Each end of a robot's squeegee has a roller that keeps it off walls. The roller's upright axle is screwed in at its foot only. This part steadies its top from a nearby post.

Datum: the axle's centre, at the axle's upper shoulder.

- Axle: M8 thread standing 19 mm above the shoulder. It also takes a nut 6.8 mm high and a cap nut.
- Post: top face level with the shoulder, M6 thread, 62.7 mm away.
- Roller: 68 mm in diameter. It must touch the wall before any metal part does.
- The roller's upper end is 0.4 mm below the shoulder and must keep turning.
- A wall pushing the roller with 670 N, roughly in line with post and axle, leaves 320 N for this part.
- Constantly wet, with detergent.
- 2,000 a year, the same for left and right.

The wall's push runs roughly along the line from axle to post, so the part works as a strut. A flat bar with two holes is enough. I laser-cut it from 4 mm stainless 304, tumble the edges and passivate it; a coating would be rubbed through under the nuts.

It is 22 mm wide with fully rounded ends. Beside the 9 mm axle hole 13 × 4 = 52 mm² remains, so 320 N gives about 6 MPa. The end reaches 11 mm past the axle, far inside the roller's 34 mm radius, and cannot touch the wall first. The other hole is 6.6 mm, for the M6 screw.

At 4 mm thick it leaves about 8 mm of thread for the cap nut above the plain nut. Being flat and symmetrical, it serves both sides turned over.

It braces poorly across its length, where one screw at the post resists only by friction. Fore-and-aft knocks stay with the axle.

CAD program (CadQuery, mm):

```python
"""Roller stay. The origin is the centre of the post's hole, on the underside; the axle's hole lies toward +x. The outrigger is the bracket on which the post stands."""

import cadquery as cq

CLEAR = {3: 3.4, 4: 4.5, 5: 5.5, 6: 6.6, 8: 9}  # clearance holes of metric screws
STEEL_T = 4
ROLLER_AT = (284, -114)
OUTRIGGER_AT = (213, -140)
OUTRIGGER_ANGLE = 15
OUTRIGGER_PITCH = 26


def outrigger_seat(side):
    return cq.Location((side * OUTRIGGER_AT[0], OUTRIGGER_AT[1], 0), (0, 0, side * OUTRIGGER_ANGLE))


def on_outrigger(side, x, y, z):
    return cq.Vector(*(outrigger_seat(side) * cq.Location((side * x, y, z))).toTuple()[0])


def stay_way(side):
    """From the post on an outrigger to the axle of its roller."""
    return cq.Vector(side * ROLLER_AT[0], ROLLER_AT[1], 0) - on_outrigger(side, OUTRIGGER_PITCH / 2, 0, 0)


length = stay_way(1).Length
stay = (
    cq.Workplane("XY")
    .moveTo(length / 2, 0)
    .slot2D(length + 22, 22)
    .moveTo(0, 0)
    .circle(CLEAR[6] / 2)
    .moveTo(length, 0)
    .circle(CLEAR[8] / 2)
    .extrude(STEEL_T)
)

result = stay
```
